Three cross members, 900 a year, tie the front and rear tubes of a laser cutter's lifting bed together, and the outer two also hang the bed on its four lift screws. With the bed's middle at the slats' underside as datum, the front and rear tubes are 60 mm deep and 820 mm apart between their inner faces; 6 mm nut plates are welded under each outer member 300 mm to front and rear, with the screws 50 mm outboard of its centre line, and fixed screw housings come within 31 mm of that line. Bed and work weigh 85 kg, so each nut plate lifts 208 N, and a light edge bar is held down on top of each outer member by M5 screws 360 mm to front and rear.

Each lift screw pulls 50 mm beside this member, so it is twisted by 208 × 50 = 10.4 N m as well as bent. A closed section resists both, and S235 tube welds to the bed's other tubes and to the nut plates.

It is 40 x 50 x 3 mm tube, sawn square to 820 mm so that it fits between the front and rear tubes. The 40 mm width passes the screw housings with 11 mm to spare. With a nut plate below it the depth is 56 mm, within the 60 mm of its neighbours.

Bending is slight: 208 N × 130 mm, from nut plate to the middle of the long tube, over a section modulus of 6,600 mm³ is 4.1 MPa. The 3 mm wall is there for the edge bar's rivet nuts, which need that grip. Their two 7 mm holes are countersunk 0.5 mm, so the heads sit flush under the bar. The middle member has the same holes, which keeps all three alike.

The model, in build123d:

```python
"""Bed cross tube. Its origin is the middle of the tube, 25 mm below the slats' underside; y runs to the rear and z up."""

from functools import cache
from build123d import *

RIGHT = (1, 0, 0)
BACK = (0, 1, 0)
UP = (0, 0, 1)
CENTRE = [(0, 0)]
TUBE = 40
BED_L = 900
CROSS_TUBE_H = 50
EDGE_BAR_SCREWS = [(0, -360), (0, 360)]
RIVET_NUT = {4: (6, 10), 5: (7, 11), 6: (9, 13)}  # shank, length as set
RIVET_NUT_HEAD = 0.5
RIVET_NUT_GRIP = 3


def rects(width, height, spots=CENTRE, radius=0):
    with BuildSketch() as sketch:
        with Locations(*spots):
            if radius:
                RectangleRounded(width, height, radius)
            else:
                Rectangle(width, height)
    return sketch.sketch


def outline(*corners):
    """A polygon; a corner (u, v, radius) is rounded."""
    points = [corner[:2] for corner in corners]
    clockwise = sum(a[0] * b[1] - a[1] * b[0] for a, b in zip(points, points[1:] + points[:1])) < 0
    with BuildSketch() as sketch:
        Polygon(*(points[::-1] if clockwise else points), align=None)
        for u, v, radius in (corner for corner in corners if len(corner) == 3):
            fillet(sketch.vertices().sort_by_distance((u, v, 0))[0], radius)
    return sketch.sketch


def pad(sketch, start, end, axis="Z", mode=Mode.ADD):
    """Extrudes a sketch from start to end. Its coordinates are x, y along Z; y, z along X; x, z along Y."""
    plane, way = {"X": (Plane.YZ.offset(start), RIGHT), "Y": (Plane.XZ.offset(-start), BACK), "Z": (Plane.XY.offset(start), UP)}[axis]
    extrude(plane * sketch, amount=end - start, dir=way, mode=mode)


def cut(sketch, start, end, axis="Z"):
    pad(sketch, start, end, axis, Mode.SUBTRACT)


def rivet_nut_seats(plane, d, spots):
    """Lightly countersunk holes through the tube wall under a plane."""
    shank, floor = RIVET_NUT[d][0] / 2, -RIVET_NUT_GRIP
    section = outline((0, 0), (shank + RIVET_NUT_HEAD, 0), (shank, -RIVET_NUT_HEAD), (shank, floor), (0, floor))
    for mouth in map(plane.from_local_coords, spots):
        revolve(Plane(mouth, x_dir=plane.x_dir, z_dir=-plane.y_dir) * section, Axis(mouth, plane.z_dir), mode=Mode.SUBTRACT)


def box_tube(length, axis, width=TUBE, height=TUBE, wall=2):
    pad(rects(width, height, radius=1.5 * wall), -length / 2, length / 2, axis)
    cut(rects(width - 2 * wall, height - 2 * wall, radius=wall / 2), -length / 2, length / 2, axis)


@cache
def make_bed_cross_tube():
    with BuildPart() as part:
        box_tube(BED_L - 2 * TUBE, "Y", height=CROSS_TUBE_H, wall=3)
        rivet_nut_seats(Plane.XY.offset(CROSS_TUBE_H / 2), 5, EDGE_BAR_SCREWS)
    return part.part


result = make_bed_cross_tube()
```
